Wires run through a hollow reducer shaft that spins at up to 5,000 rpm, and they must never touch it. Design the guard between them. It is carried by the forearm's hub, which turns only ±210°. Zero is the hub's rear face, forward positive.

- Hub, entered from behind: a recess 34 mm across to +4.5, a 28 mm hole to +7.5, then open space 56 mm across.
- Spinning shaft and pulley: bore 21 mm, from −4 back to −73.5.
- Fixed sheet guard: −80 to −82, with a slot 23 mm wide.
- Plugs up to 13.6 mm across corners must pass, one behind the other.
- A push-in grommet for a 25.5 mm bore, 5 mm deep, closes the front.

There is no room for screws. The wires twist and rub inside. 400 a year.

The wires rub as they twist, so the guard should be slippery as well as thin. I turn it from acetal rod. The tube is 19.5 mm outside and 17 mm inside: 0.75 mm of air to the spinning bore, and room for a 13.6 mm plug. It reaches back to −89, past the sheet guard, so no wire meets the sheet's edge.

It fastens itself. A 2.5 mm thick collar, 34.06 mm across, is pressed into the hub's recess and keeps the long tube in line. In front, a barb of 28.8 mm snaps through the 28 mm hole and locks behind it. The barb closes by 0.8 / 28 = 2.9%, which the thin mouth allows: its wall is 1.2 mm in the groove.

The mouth is bored to 25.5 mm for the grommet and narrows in a cone to the tube, which guides the plugs when the wires are drawn back.

The part in CadQuery (millimetres):

```python
"""Cable liner. z = 0 lies on the hub's rear face. Its collar is pressed into the hub, and the barb on its thin mouth snaps over the hub's web."""

import cadquery as cq

PRESS = 0.06  # on a plastic bush
HUB_WEB = 7.5
LINER_D, LINER_BORE, LINER_LONG, LINER_COLLAR = 19.5, 17, 89, (34, 2, 4.5)  # the collar: across, from, to
LINER_NECK, LINER_MOUTH, LINER_BARB, LINER_END, SNAP_PLAY = 28, 25.5, 28.8, 11, 0.1

LINER_GROOVE = (LINER_NECK - SNAP_PLAY, LINER_COLLAR[2], HUB_WEB + SNAP_PLAY)


def undercut(d, start, end):
    return cq.Workplane("XY", origin=(0, 0, start)).circle(d).circle(d / 2).extrude(end - start)


def liner_blank():
    collar, start, end = LINER_COLLAR
    tube, way, barb, mouth, edge = LINER_D / 2, LINER_BORE / 2, LINER_BARB / 2, LINER_MOUTH / 2, 0.4
    points = [
        (way + edge, -LINER_LONG),
        (tube - edge, -LINER_LONG),
        (tube, edge - LINER_LONG),
        (tube, start),
        (collar / 2 - edge, start),
        ((collar + PRESS) / 2, start + edge),
        ((collar + PRESS) / 2, end - edge),
        (collar / 2 - edge, end),
        (barb, end),
        (barb, LINER_GROOVE[2] + edge),
        (LINER_NECK / 2 - edge / 2, LINER_END - edge / 2),
        (LINER_NECK / 2 - edge, LINER_END),
        (mouth + edge / 2, LINER_END),
        (mouth, LINER_END - edge / 2),
        (mouth, end + edge),
        (way, start + 1),
        (way, edge - LINER_LONG),
    ]
    return cq.Workplane("XZ").polyline(points).close().revolve(360, (0, 0), (0, 1))


liner = liner_blank().cut(undercut(*LINER_GROOVE))

result = liner
```
